The lens of a small drone camera looks out through a glass window. This part frames both and sets them in the camera's case.

Datum: the case's front face on the lens axis, depths measured inward.
- Case: a 9.1 mm hole, 1.7 mm deep; behind it the interior is 11.2 mm high.
- Glass: 6.8 mm across, 0.5 mm thick, its front at depth 0.8.
- Lens barrel: 6.8 mm across, from depth 1.5 to 2.7, where the camera's wider body begins.
- View: 70°, at least 5.5 mm clear at the glass, without bright reflections.
- A knock from ahead or a pull must not bring it out of the case.
- Everything is fitted from inside the case, once.
- 100,000 a year, for dry outdoor use.

One stepped ring can line up glass and lens, so neither depends on the case for its centre. A 6.9 mm bore from the rear takes both. It ends at a shoulder, at depth 0.8, that leaves a 5.8 mm opening; the glass is cemented against it.

In front of the glass the opening widens to 6.8 mm, which keeps the rim out of the picture. The ring is black ABS, injection moulded, so it reflects little and bonds well to the case.

Outside, it is 9 mm across and stands 0.1 mm proud of the case. A flange 10.2 mm across and 1 mm thick lies behind the case's wall, so the ring can't be pulled out forward even if the cement fails. A knock from ahead rests on the cement. The camera's body seats on the flange's rear face at depth 2.7. All the steps face the same two ways, and a plain two-part mould forms them.

The part in CadQuery (millimetres):

```python
"""Lens bezel. The lens axis is the y axis; the case's front face lies at y = -12.5, and depth runs toward +y."""

import cadquery as cq

THIN = 1.0
HEAD_FRONT = -12.5
FACE_RECESS, BEZEL_D, APERTURE, BARREL_D = (13.8, 9.8, 0.7), 9, 5.8, 6.8
FACE_INSIDE = HEAD_FRONT + FACE_RECESS[2] + THIN
GLASS_Y = HEAD_FRONT + 0.8

bezel = (
    cq.Workplane("XY")
    .polyline([
        ((APERTURE + 1) / 2, HEAD_FRONT - 0.1),
        (BEZEL_D / 2, HEAD_FRONT - 0.1),
        (BEZEL_D / 2, FACE_INSIDE),
        ((BEZEL_D + 1.2) / 2, FACE_INSIDE),
        ((BEZEL_D + 1.2) / 2, FACE_INSIDE + THIN),
        ((BARREL_D + 0.1) / 2, FACE_INSIDE + THIN),
        ((BARREL_D + 0.1) / 2, GLASS_Y),
        (APERTURE / 2, GLASS_Y),
    ])
    .close()
    .revolve(360, (0, 0, 0), (0, 1, 0))
)

result = bezel
```
